Two of these sliding clasps, on mirror-image rails, hold a toy suitcase's lid shut against 12 N each, move under 15 N from a child's finger and stay on under a 90 N pull. Measured along the rim, a lug on the base reaches from 0 to 6 mm and one on the lid to 6.8 mm, each 4.7 mm high from the joint and 3.5 mm proud, covered when locked and free when open. The lid's rail follows from 6.3 to a round end at 30.5 mm: a head 9 mm high, 2.4 to 4 mm proud, on a neck 3.6 mm high, which rises to 4.3 mm between 11 and 17.5 mm and to 5.6 mm at 20 mm, then slopes down to the outer end, where the clasp is pushed on. The base's rim sweeps past their backs as the lid shuts; the handle ends at -4.1 mm; 200,000 a year.

Since the clasp must snap over a neck 5.6 mm high and then slide easily, it is its own spring: a C channel in polypropylene, 33 mm long and 12.4 mm high. Two lips hook behind the rail's head. A tooth on each touches the 3.6 mm neck at rest, so nothing stays strained, and rides over the 4.3 mm ridge between the two places. The high step behind the open place stops the teeth and keeps the clasp on.

At the mouth the back is cut wider, so the channel's sides pass over both lugs and tie them. The far end is closed by 1.5 mm, which meets the rail's end and sets the locked place. A hollow 0.4 mm deep guides the fingertip and softens the roof. A 0.7 mm bevel round the back leads the clasp past the base's rim.

At 200,000 a year it is injection moulded in many cavities. A slide draws the channel out through the mouth, helped by 0.5° of draft. The shape is symmetric, so it fits both rails.

The part in FreeCAD (millimetres):

```python
"""Clasp. A springy C channel with its mouth at x = 0 and a closed round end; z = 0 is the face of the rim, which the lugs and the rail stand proud of.

x runs outward along the rim. On the brief's scale the mouth lies at -1 mm when locked and at 8 mm when open."""

import math

import FreeCAD as App
import Part
from FreeCAD import Vector

WALL = 1.5
DRAFT = 1
PLAY, ROOT_R = 0.2, 0.4  # what the channel's end radius is less than half the rail's height, and the small radius in the main inside corners
LUG_HEIGHT = 4.7
RAIL_HALF = 4.5
RAIL_OUT = (2.4, 4)  # back and front of the rail's head
TRACK = 1.8
CLASP_LENGTH, CLASP_HALF, CLASP_OUT, CLASP_EDGE_R = 33, 6.2, 5.6, 1.2
CLASP_BACK, CLASP_BEVEL = 0.3, 0.7  # its gap to the face of the rim, and the bevel that leads it past the base's rim
CHANNEL_LENGTH, CHANNEL_PLAY, CHANNEL_DRAFT = CLASP_LENGTH - WALL, 0.15, 0.5
SLOT_HALF, TOOTH_X = 3.1, (8, 9.5, 12)  # the slot between the clasp's lips, and their teeth
DISH, DISH_DEPTH = (25, 8.5), 0.4  # a hollow for the fingertip, which also softens the clasp's spring

X, Z = Vector(1, 0, 0), Vector(0, 0, 1)


def drafted_bar(bottom_x, top_x, end, bottom_half, top_half, z, height):
    """A bar along x with drafted sides, from bottom_x and top_x to an upright face at end."""
    bar = Part.makeWedge(
        bottom_x, 0, -bottom_half, -top_half, top_x,
        end, height, bottom_half, top_half, end,
    )
    return bar.rotated(Vector(0, 0, 0), X, 90).translated(Vector(0, 0, z))


def round_end(x, bottom_r, top_r, z, height, turn):
    """Half a cone that rounds off a drafted bar: turn is -90 for its +x end, 90 for its -x end."""
    centre = Vector(x, 0, z)
    return Part.makeCone(bottom_r, top_r, height, centre, Z, 180).rotated(centre, Z, turn)


def clasp_channel():
    """The room for the rail's head, widening toward the mouth."""
    # play at the mouth, where the draft has opened the channel the most
    play = CHANNEL_PLAY + CHANNEL_LENGTH * math.tan(math.radians(CHANNEL_DRAFT))
    mouth, end = RAIL_HALF + play, RAIL_HALF + CHANNEL_PLAY
    channel = Part.makeWedge(
        -mouth, 0, RAIL_OUT[0] - play, RAIL_OUT[0] - CHANNEL_PLAY, -end,
        mouth, CHANNEL_LENGTH, RAIL_OUT[1] + play, RAIL_OUT[1] + CHANNEL_PLAY, end,
    ).rotated(Vector(0, 0, 0), Z, -90)
    corners = [
        e for e in channel.Edges
        if e.CenterOfMass.x > CHANNEL_LENGTH - 0.01 and abs(e.CenterOfMass.y) > 1
    ]
    channel = channel.makeFillet(RAIL_HALF - PLAY, corners)
    front = max(channel.Faces, key=lambda f: f.CenterOfMass.z)
    return channel.makeFillet(ROOT_R, [e for e in front.Edges if e.CenterOfMass.x > 0.01])


def clasp_back():
    """The clasp's open back: room for the lugs at the mouth, then a slot between two lips, each with a tooth."""
    mouth, end = LUG_HEIGHT + 2 * CHANNEL_PLAY, CLASP_LENGTH - CLASP_HALF
    half = [
        (0, mouth),
        (TOOTH_X[0], mouth),
        (TOOTH_X[0], SLOT_HALF),
        (TOOTH_X[1], TRACK),
        (TOOTH_X[2], TRACK),
        (TOOTH_X[2], SLOT_HALF),
        (end, SLOT_HALF),
    ]
    points = [Vector(x, y, 0) for x, y in reversed(half)] + [Vector(x, -y, 0) for x, y in half]
    arc = Part.Arc(points[-1], Vector(end + SLOT_HALF, 0, 0), points[0])
    outline = Part.Wire(Part.makePolygon(points).Edges + [arc.toShape()])
    return Part.Face(outline).extrude(Vector(0, 0, RAIL_OUT[0]))


height = CLASP_OUT - CLASP_BACK
inset = height * math.tan(math.radians(DRAFT))
end = CLASP_LENGTH - CLASP_HALF
clasp = drafted_bar(0, inset, end, CLASP_HALF, CLASP_HALF - inset, CLASP_BACK, height).fuse(
    round_end(end, CLASP_HALF, CLASP_HALF - inset, CLASP_BACK, height, -90)
).removeSplitter().Solids[0]
# the edges at the mouth stay sharp
clasp = clasp.makeFillet(
    CLASP_EDGE_R,
    [e for e in clasp.Edges if e.CenterOfMass.z > CLASP_OUT - 0.01 and e.CenterOfMass.x > 1],
)
clasp = clasp.makeChamfer(
    CLASP_BEVEL,
    [e for e in clasp.Edges if e.CenterOfMass.z < CLASP_BACK + 0.01 and e.CenterOfMass.x > 1],
)

dish_r = DISH[1] / 2
floor_r = dish_r - DISH_DEPTH * math.tan(math.radians(30))
dish_z = CLASP_OUT - DISH_DEPTH
dish_x = (CLASP_LENGTH - DISH[0]) / 2 + dish_r, (CLASP_LENGTH + DISH[0]) / 2 - dish_r
dish = drafted_bar(dish_x[0], dish_x[0], dish_x[1], floor_r, dish_r, dish_z, DISH_DEPTH).multiFuse([
    round_end(dish_x[0], floor_r, dish_r, dish_z, DISH_DEPTH, 90),
    round_end(dish_x[1], floor_r, dish_r, dish_z, DISH_DEPTH, -90),
]).removeSplitter()

result = clasp.cut(dish).cut(clasp_channel()).cut(clasp_back()).removeSplitter()
Part.show(result)
```
